The neck of a desk robot turns in the body and carries the head's tilt hinge on top. Heights are below the tilt axis, which crosses the neck's axis; all in mm.
- Bearings of 20 bore at 38 to 42 and 55 to 59, slid on from below.
- Circlip DIN 471, 20 × 1.2, its groove at 68.8 to 70.1.
- A coupling below 59.4 needs flats 18.4 apart.
- Collar and shield, from 17 to 38, need two unequal keys, 3 and 4 wide.
- A 4 mm cable passes through, with its plug, 16.7 × 5.3 × 3.2.
- Each side of the hinge, from 16 out: washer 1, steel bracket 1.52 with an 8.16 eye, washer 1, plate 1.21, then a spring of 6.6 bore held at 8.5 by a 3 × 10 screw, with no adjusting.
- The brackets' slots need a 4 mm stop, 13 above the axis; a hand loads each with 90 N. The stop also passes through the plate and keeps it from turning.
- 20,000 a year.

Shaft and fork are one moulding, so nothing can work loose between them. PBT with 30 % glass is stiff and hardly swells, which keeps the bearing seats true. Below the keys the shank is moulded large and turned to 19.96 mm, which also removes the parting line there; the lathe cuts the circlip groove in the same set-up. Beside the keys, where no lathe tool can pass, the shank is moulded to size.

The bore is 12.4 mm at its narrowest, so the plug passes endwise with its cable folded beside it, and both mouths are chamfered to spare the wires. Under the groove 2.7 mm of wall is left.

The yoke's cheeks are 4 mm thick. From each grows a spigot for washers and bracket, then a 6 mm stud that ends 8.5 mm beyond the plate. The screw seats on that end, so the spring's length is moulded in.

The stop pegs grow from the cheeks too. 90 N at 1.8 mm from the root gives about 25 MPa in a 4 mm peg, low for this material. One mould slide forms the bore and another the inside of the yoke.

The model, in build123d:

```python
"""Neck spindle. z is the height above the desk, and the tilt axis lies at z = 110."""

import math
from build123d import *

DRAFT = 1
BIG, SMALL = 2.9, 2.2  # thread-forming screws
PILOT = {BIG: 2.3, SMALL: 1.75}
BEARING, BEARING_Z = (20, 27, 4), (51, 68)  # ball bearing 6704
SPINDLE_D = 19.96
SPINDLE_CHAMFER = 0.6
BORE, SPINDLE_END, SPINDLE_FLATS, KEY_W, KEY_H = 12.4, 37.5, 18.4, {-1: 3, 1: 4}, 1.3
SHIM, WAVE, CIRCLIP_T, GROOVE = (20.06, 28, 0.5), (20.3, 28, 0.3, 0.9), 1.2, (19, 1.3)  # shim, wave washer and shim lie between a gear, whose underside is at GEAR_Z, and the circlip, and press on it with 40 N
GEAR_Z = 43
TILT_Z = 110
YOKE_Z, YOKE_T, CHEEK, CHEEK_R = 93, 3, (12, 16), 9
SPIGOT, PEG_R, PEG_D, FRICTION = 8, 13, 4, (13, 1)
BRACKET_T = 1.52
PRESSURE_T, STUD, PIVOT_SCREW, PIVOT_PILOT = 1.21, 6, (3, 10, 10), 2.5  # the screw's thread, length and collar; it seats on the stud's end
SPRING_FITTED = 8.5
LOW = (Align.CENTER, Align.CENTER, Align.MIN)


def taper(depth, angle=DRAFT):
    return abs(depth) * math.tan(math.radians(angle))


CIRCLIP_Z = GEAR_Z - 2 * SHIM[2] - WAVE[3] - CIRCLIP_T
TOWER_TOP = BEARING_Z[1] + BEARING[2]
SEAT_R = BEARING[0] / 2
BRACKET_X = CHEEK[1] + FRICTION[1]
PIVOT_X = BRACKET_X + BRACKET_T + FRICTION[1]
SPRING_X = PIVOT_X + PRESSURE_T
STUD_END = SPRING_X + SPRING_FITTED


def peg(at, tip, root, d, draft=0.7):
    """A drafted pin along z, d across at its tip."""
    return Solid.make_cone(d / 2, d / 2 + taper(root - tip, draft), abs(root - tip), Plane((*at, tip), z_dir=(0, 0, root - tip)))


def pilot(at, mouth, floor, screw, d=None):
    """The cored hole of a screw boss: a lead-in, straight where the thread grips, and drafted beyond."""
    r, way, deep = (d or PILOT[screw]) / 2, math.copysign(1, floor - mouth), abs(floor - mouth)
    grip = min(deep, 2.7 * screw)
    wall = [(r + 0.3, 0), (r, 0.3), (r, grip)] + [(r - taper(deep - grip, 0.7), deep)] * (deep > grip)
    return Pos(at) * turned((0, mouth), *((x, mouth + way * z) for x, z in wall), (0, floor))


def turned(*points):
    """A solid of revolution about z through (r, z) points."""
    return Solid.revolve(Face(Wire.make_polygon([(r, 0, z) for r, z in points])), 360, Axis.Z)


def lead_in(r, z, way, size=0.4):
    """The chamfer at the mouth of a bore that runs from z along way."""
    return turned((0, z), (r + size, z), (r - 0.1, z + way * (size + 0.1)), (0, z + way * (size + 0.1)))


def spindle_bore():
    return peg((0, 0), YOKE_Z + YOKE_T, SPINDLE_END - 1, BORE, 0.6)


def spindle_flats():
    return [Pos(s * (SPINDLE_FLATS / 2 + 1), 0, BEARING_Z[0] - 0.4) * Solid.make_box(2, SEAT_R, 2 * SEAT_R, Plane((-1, -SEAT_R / 2, -2 * SEAT_R))) for s in (-1, 1)]


floor, groove, r = YOKE_Z + YOKE_T, (CIRCLIP_Z, CIRCLIP_Z + GROOVE[1]), SPINDLE_D / 2
with BuildPart() as spindle:
    with BuildSketch(Plane.YZ) as outline:  # the yoke, drafted both ways from its middle
        Polygon((-SEAT_R - 1, YOKE_Z + 0.2), (SEAT_R + 1, YOKE_Z + 0.2), (SEAT_R + 1, floor + 1), (CHEEK_R, TILT_Z),
                (4, TILT_Z + PEG_R + 4), (-4, TILT_Z + PEG_R + 4), (-CHEEK_R, TILT_Z), (-SEAT_R - 1, floor + 1), align=None)
        fillet(outline.vertices().group_by(Axis.Y)[-1], 3)
    extrude(amount=CHEEK[1], both=True, taper=0.7)
    with BuildSketch(Plane.XZ):
        low, high = CHEEK[0] - taper(TILT_Z - floor, 0.7), CHEEK[0] + taper(18, 0.7)
        Polygon((-low, floor), (low, floor), (high, TILT_Z + 18), (-high, TILT_Z + 18), align=None)
    extrude(amount=SEAT_R + 2, both=True, mode=Mode.SUBTRACT)
    add(turned((0, SPINDLE_END), (r - SPINDLE_CHAMFER, SPINDLE_END), (r, SPINDLE_END + SPINDLE_CHAMFER), (r, groove[0]), (GROOVE[0] / 2, groove[0]), (GROOVE[0] / 2, groove[1]), (r, groove[1]),
               (r, YOKE_Z), (SEAT_R + 0.8, YOKE_Z), (SEAT_R + 0.8, YOKE_Z + 1), (0, YOKE_Z + 1)))
    add(spindle_flats(), mode=Mode.SUBTRACT)  # for the coupling
    for s in (-1, 1):
        with Locations((s * SEAT_R, 0, TOWER_TOP + 2.5)):  # keys for collar and shield
            Box(2 * KEY_H, KEY_W[s], YOKE_Z - TOWER_TOP - 1.5, align=LOW)
        cheek = Pos(0, 0, TILT_Z) * Rot(0, 90 * s, 0)
        add([cheek * peg((0, 0), PIVOT_X - 0.4, CHEEK[1] - 1, SPIGOT - 0.1), cheek * peg((-s * PEG_R, 0), SPRING_X + 1, CHEEK[1] - 1, PEG_D - 0.09)])
        add(cheek * peg((0, 0), STUD_END, PIVOT_X - 1, STUD))  # carries plate and spring, and sets the spring's length
        add(cheek * pilot((0, 0), STUD_END, CHEEK[0] - 1, PIVOT_SCREW[0], PIVOT_PILOT), mode=Mode.SUBTRACT)
    add([spindle_bore(), lead_in(BORE / 2, floor, -1, 0.8), lead_in(BORE / 2 + 0.6, SPINDLE_END, 1, 0.8)], mode=Mode.SUBTRACT)  # no edge cuts the harness

result = spindle.part
```
